A patrol robot's removable deck must seal against its plastic hull to IP65, and this part closes that joint; 50 are needed a year. The joint follows a closed line, symmetrical about both axes, whose corners in one quarter lie at (411, 80), (244, 104) and (188, 227) mm from the robot's centre, each rounded at 40 mm. The hull's flat rim runs from 3.7 to 19 mm inside that line, and may shift 2 mm sideways; above it the deck has a groove from 4 mm outside the line to 21 mm inside, whose roof is 5 mm above the rim, or 7.5 mm where the hull gives way, and screw heads 7.6 mm across hang from that roof on the line itself.

The seal has to fill a gap that varies by half, without pushing the hull down. I choose soft closed-cell EPDM foam, 10 mm thick: it is squeezed by 50 % at 5 mm and still by 25 % at 7.5. A 6 mm strip would leave 1.5 mm open there.

The band runs from 7 to 17 mm inside the joint's line. That clears the screw heads by 3.2 mm, so their holes stay outside the seal, and keeps the band on the rim when the hull shifts by 2 mm.

It is laser-cut in one piece, about 808 x 440 mm over all. This wastes the sheet's middle, but leaves no butt joints to leak, and needs no die. An adhesive face holds it in the groove when the deck is lifted.

The model, in CadQuery:

```python
"""Deck gasket."""

import math
import cadquery as cq

HALF_L, HALF_W, PLAN_R = 411, 227, 40
NOSE_Y, WAIST, SHOULDER_X = 80, (244, 104), 188
GASKET_INSETS, GASKET_T = (7, 17), 10  # soft foam, which follows the rim as the hull gives; it is drawn free, not squeezed


def plan_corners(inset=0):
    """Nose, waist and shoulder of the front left quarter, moved in by inset."""
    points = [(HALF_L, 0), (HALF_L, NOSE_Y), WAIST, (SHOULDER_X, HALF_W), (0, HALF_W)]
    sides = []
    for a, b in zip(points, points[1:]):
        length = math.dist(a, b)
        nx, ny = (b[1] - a[1]) / length, (a[0] - b[0]) / length
        sides.append((nx, ny, nx * a[0] + ny * a[1] - inset))
    return [((c * e - b * f) / (a * e - b * d), (a * f - c * d) / (a * e - b * d)) for (a, b, c), (d, e, f) in zip(sides, sides[1:])]


def plan_points(inset=0):
    quarter = plan_corners(inset)
    left = quarter + [(-x, y) for x, y in reversed(quarter)]
    return left + [(-x, -y) for x, y in left]


def plan(inset=0):
    """The joint's cross-shaped line, moved in by inset, as a plate of the gasket's thickness."""
    waist_y = plan_corners(inset)[1][1]
    return (
        cq.Workplane("XY")
        .polyline(plan_points(inset))
        .close()
        .extrude(GASKET_T)
        .edges("|Z")
        .filter(lambda e: abs(abs(e.Center().y) - waist_y) < 0.001)
        .fillet(PLAN_R + inset)
        .edges("|Z and (>X or <X or >Y or <Y)")
        .fillet(PLAN_R - inset)
    )


gasket = plan(GASKET_INSETS[0]).cut(plan(GASKET_INSETS[1]))

result = gasket
```
